Return air has to cross a moving piston, and this fixed pipe leads it through. It also keeps the piston from turning. Heights run from the floor of its lower socket.

- Socket: 15.5 mm across, 3 mm deep, opening into a 24 mm well up to height 11. The air must come out there.
- Piston: a seal and a PTFE guide strip for an 18 mm shaft slide between heights 13.4 and 29.1.
- Upper seat: 18.2 mm bore from height 32.2 to a shoulder at 36.5, 16.7 mm inside, with a lead-in below it from 31. O-ring 14.5 x 2 seals here.
- Socket and seat can be 0.34 mm out of line. The pipe must stay free to follow the piston, with 0.5 mm end play.
- Passage: at least that of a 6 mm bore.
- 10 bar, 1 million double strokes, 1,200 pipes a year.

A seal slides on this pipe for its whole life, so the outside is ground to 17.98 mm. Stainless 303 turns well and needs no coat. The same diameter runs through piston and seat, so the air puts next to no end load on it.

At 36 mm long it has 0.5 mm of end play under the seat's shoulder. The foot is reduced to 14 mm. That gives 0.75 mm a side in the socket against 0.34 mm of misalignment, so the pipe can lean and follow the piston.

The 8 mm bore passes 50 mm². A 6 mm hole across the foot, centred at height 6, opens both ways into the well and passes 57 mm². It lies below the sliding range, so no seal crosses its edges.

The O-ring's groove starts at 32.5 mm, inside the seat's full bore and above the piston's reach. Its 15 mm root squeezes the 2 mm cord by 20%.

The part in OpenSCAD (millimetres):

```openscad
// Transfer tube.

$fn = 96;

EDGE = 0.5;  // chamfers on outside edges
BREAK = 0.3;  // and on narrow lands
LEAD = 1.5;
LEAD_SLOPE = tan(20);
LEAD_RISE = LEAD * LEAD_SLOPE;
PLATE_T = 12;
PLATE_GAP = 32;
SPIGOT_H = 6;
WELL_DEPTH = 8;
SOCKET_D = 15.5;  // the transfer tube stands in the socket
SOCKET_DEPTH = 3;
SOCKET_Z = PLATE_T + SPIGOT_H - WELL_DEPTH - SOCKET_DEPTH;
PORT_DEPTH = 12.5;
SEAT_Z = PLATE_T - PORT_DEPTH;
PIPE_SIZE = 18;
PIPE_BORE = 8;
PIPE_D = PIPE_SIZE - 0.02;  // at seat and piston alike, so that the air puts no end load on it
END_PLAY = 0.5;  // between socket and seat, which shut it in and leave it room to follow the piston's hole
PIPE_L = PLATE_T - SOCKET_Z + PLATE_GAP + SEAT_Z - END_PLAY;
FOOT_D = SOCKET_D - 1.5;  // its play is more than socket and seat can be out of line
FOOT_L = 10;
CROSS_D = 6;
CROSS_Z = 6;
PIPE_GROOVE_D = 15;
PIPE_GROOVE_W = 2.5;
PIPE_GROOVE_Z = 32.5;

eps = 0.01;

// A body of revolution from [diameter, z] points.
module turned(points) {
    rotate_extrude()
        polygon([for (p = points) [p[0] / 2, p[1]]]);
}

module pipe() {
    difference() {
        turned([
            [0, 0],
            [FOOT_D - 2 * EDGE, 0],
            [FOOT_D, EDGE],
            [FOOT_D, FOOT_L],
            [PIPE_D - 2 * LEAD_RISE, FOOT_L],
            [PIPE_D, FOOT_L + LEAD],
            // groove
            [PIPE_D, PIPE_GROOVE_Z],
            [PIPE_GROOVE_D, PIPE_GROOVE_Z],
            [PIPE_GROOVE_D, PIPE_GROOVE_Z + PIPE_GROOVE_W],
            [PIPE_D, PIPE_GROOVE_Z + PIPE_GROOVE_W],
            [PIPE_D, PIPE_L - BREAK],
            [PIPE_D - 2 * BREAK, PIPE_L],
            [0, PIPE_L]
        ]);

        // bore
        translate([0, 0, -eps])
            cylinder(d = PIPE_BORE, h = PIPE_L + 2 * eps);

        // cross hole, through both walls of the foot
        translate([0, 0, CROSS_Z])
            rotate([90, 0, 90])
                cylinder(d = CROSS_D, h = FOOT_D + 2, center = true);
    }
}

pipe();
```
